Hang a 2.6 kg battery, 151 × 94 × 65 mm, on the outside of a rover's left side panel. It lies flat, long side along the panel.

Datum: the front lower screw, on the panel's outer face. M4 screws are available at 0, 103 and 193 mm rearward on that level, and at 53 and 103 mm rearward, 107.5 mm higher. For balance the battery's middle must be 140 mm behind the datum and 53 mm out from the panel, with its underside 25.5 mm below the datum. The panel's lower edge is 5.5 mm below the datum.

A 4.8 mm cable tie goes round battery and tray, 173 mm behind the datum. Allow for 3 g bumps and braking. A tyre sweeps underneath, so stay above −32 mm, and within 115 mm of the panel. Hands reach in to change batteries. Ten a year.

The battery hangs 53 mm out, so at 3 g it puts 76 N × 0.053 m = 4 N m on the panel. A tall upright takes that as a pull: with the screw rows 107.5 mm apart, the upper pair shares under 40 N. So the tray is an L, with a low band along the panel and one 107 mm wide post up to the top screws.

It is 2 mm 5052-H32, laser-cut and folded. The main bend, 219 mm long, sees about 27 MPa. The underside is at −27.5, above the tyre's limit.

The battery is boxed in by folds: a 13 mm outer lip, a tab in front and a flange behind, each end with 1 mm of play. The front tab is folded up out of a window in the floor, which also saves weight. A second tab is turned up along the outer part of the tray's front edge. The tie passes through a slot just under the panel's lower edge. Tumbling rounds the edges for hands.

The part in build123d (millimetres):

```python
"""Left tray. A tab is turned up at its front edge.

x runs rearward, y to the rover's right, z up. The brief's datum, the front lower screw on the panel's outer face, is at (-65, -113, 211.5).
"""

from build123d import *

CLEAR = {2.9: 3.2, 3: 3.4, 4: 4.5, 5: 5.5}  # clearance holes
THROUGH = 400
BEND_R = {2: 2, 3: 4}  # inside, by thickness
FLOOR_Z = 206
SKIN_T = 1.5
SHEET_T = 2
RAIL = 8
RAIL_Y = 107
BODY_Y = RAIL_Y + RAIL / 2
BODY_LOW = FLOOR_Z + SKIN_T
BODY_TOP = 323
LOW_ROW, TOP_ROW = BODY_LOW + RAIL / 2, BODY_TOP - RAIL / 2
SIDE_Y = BODY_Y + SHEET_T
TRAY_TOP_SCREWS = (-12, 38)
TRAY_LOW_SCREWS = (-65, 38, 128)
TRAY_Z, TRAY_FROM, TRAY_TO, TRAY_Y, TRAY_LIP = 184, -78, 141, 219, 13
TRAY_BAND = 220
TRAY_POST = (-42, 65)
TRAY_TOP = 335
TRAY_TAB = 55
LEAD_L = 151
LEAD_X = 75
LEAD_Y = 166
TIE_X = 108
TIE_W = 4.8
TIE_SLOT_Z = FLOOR_Z - 2
LEAD_PLAY, LEAD_STOP_W, LEAD_STOP_H, TRAY_WINDOW = 1, 30, 14, (72, 66)  # a tab before and a flange behind each battery
Z = Vector(0, 0, 1)


def outline(points, radius=0, plane=Plane.XY):
    """A sketch through points; a point's third number is its own corner radius."""
    with BuildSketch(plane) as sketch:
        Polygon(*[p[:2] for p in points], align=None)
        for p in points:
            if r := p[2] if len(p) > 2 else radius:
                fillet(sketch.vertices().sort_by_distance((*p[:2], 0))[0], r)
    face = sketch.sketch.face()
    return face if face.normal_at().dot(plane.z_dir) > 0 else -face


def strip(points, t, plane):
    """The section of a bent sheet: points run along one face, the metal lies to their left."""
    path, r = [Vector(p) for p in points], BEND_R[t]
    ways = [(b - a).normalized() for a, b in zip(path, path[1:])]
    near, far = [], []
    for p, before, after in zip(path, [ways[0], *ways], [*ways, ways[-1]]):
        q = p + Z.cross(before + after) * (t / (1 + before.dot(after)))
        turn = before.cross(after).Z
        radii = (0, 0) if abs(turn) < 1e-6 else (r + t, r) if turn > 0 else (r, r + t)
        near.append((p.X, p.Y, radii[0]))
        far.append((q.X, q.Y, radii[1]))
    return outline(near + far[::-1], plane=plane)


def holes(d, points, depth=THROUGH, plane=Plane.XY):
    """Holes in the part that is being built, at points of a plane and square to it."""
    with Locations(*[plane.location * Pos(*p) for p in points]):
        Hole(d / 2, depth)


SIDE = Plane.XZ  # sketches seen from the rover's left: (x, z)
TRAY_SCREWS = [(x, TOP_ROW) for x in TRAY_TOP_SCREWS] + [(x, LOW_ROW) for x in TRAY_LOW_SCREWS]


def make_tray(nose):
    """Drawn on the left; its lip, and the floor beside the lip, begin at nose."""
    lip, bend = TRAY_Z + TRAY_LIP, BEND_R[SHEET_T] + SHEET_T
    front, back = (LEAD_X + k * (LEAD_L / 2 + LEAD_PLAY) for k in (-1, 1))
    with BuildPart() as tray:
        extrude(strip([(-TRAY_Y, lip), (-TRAY_Y, TRAY_Z), (-SIDE_Y, TRAY_Z), (-SIDE_Y, TRAY_TOP)], SHEET_T, Plane.YZ.offset(nose)), TRAY_TO - nose)
        extrude(outline([(nose - 1, TRAY_Z), (TRAY_TO, TRAY_Z), (TRAY_TO, TRAY_BAND), (TRAY_POST[1], TRAY_BAND, 2), (TRAY_POST[1], TRAY_TOP, 2), (TRAY_POST[0], TRAY_TOP, 2),
                         (TRAY_POST[0], TRAY_BAND, 2), (TRAY_FROM, TRAY_BAND, 2), (TRAY_FROM, lip), (nose - 1, lip)], plane=SIDE), TRAY_Y, mode=Mode.INTERSECT)
        extrude(outline([(TRAY_FROM, 0), (TRAY_FROM, -SIDE_Y - 20), (nose, TRAY_TAB - TRAY_Y), (nose - 1, TRAY_TAB - TRAY_Y), (nose - 1, 0)]), TRAY_BAND, mode=Mode.SUBTRACT)
        holes(CLEAR[4], TRAY_SCREWS, plane=SIDE)
        with BuildSketch(SIDE.offset(SIDE_Y)):  # the battery's tie passes through here
            with Locations((TIE_X, TIE_SLOT_Z)):
                SlotOverall(TIE_W + 5, 4)
        extrude(amount=SHEET_T, mode=Mode.SUBTRACT)
        with BuildSketch(Plane.XY.offset(TRAY_Z)):  # the front tab is bent up out of this window
            with Locations((front - bend - SHEET_T + TRAY_WINDOW[0] / 2, -LEAD_Y)):
                RectangleRounded(*TRAY_WINDOW, 8)
        extrude(amount=SHEET_T, mode=Mode.SUBTRACT)
        extrude(strip([(front - bend - 3, TRAY_Z), (front, TRAY_Z), (front, TRAY_Z + LEAD_STOP_H)], SHEET_T, SIDE.offset(LEAD_Y)), LEAD_STOP_W / 2, both=True)
        extrude(strip([(back + SHEET_T, -SIDE_Y - LEAD_STOP_W), (back + SHEET_T, -SIDE_Y), (TRAY_TO - 1, -SIDE_Y)], SHEET_T, Plane.XY.offset(lip)), TRAY_BAND - lip)
    return tray.part


bend, lip = BEND_R[SHEET_T] + SHEET_T, TRAY_Z + TRAY_LIP
front, outer, inner = TRAY_FROM - bend, 2 * bend - TRAY_Y, TRAY_TAB - TRAY_Y
with BuildPart() as tray:
    extrude(strip([(front, lip), (front, TRAY_Z), (TRAY_FROM + 1, TRAY_Z)], SHEET_T, SIDE), TRAY_Y)
    extrude(outline([(outer, TRAY_Z), (inner, TRAY_Z), (inner, TRAY_Z + bend), (inner - 10, lip, 3), (outer + 4, lip, 3), (outer, TRAY_Z + bend)], plane=Plane.YZ), front, mode=Mode.INTERSECT)
    add(make_tray(TRAY_FROM))

result = tray.part
```
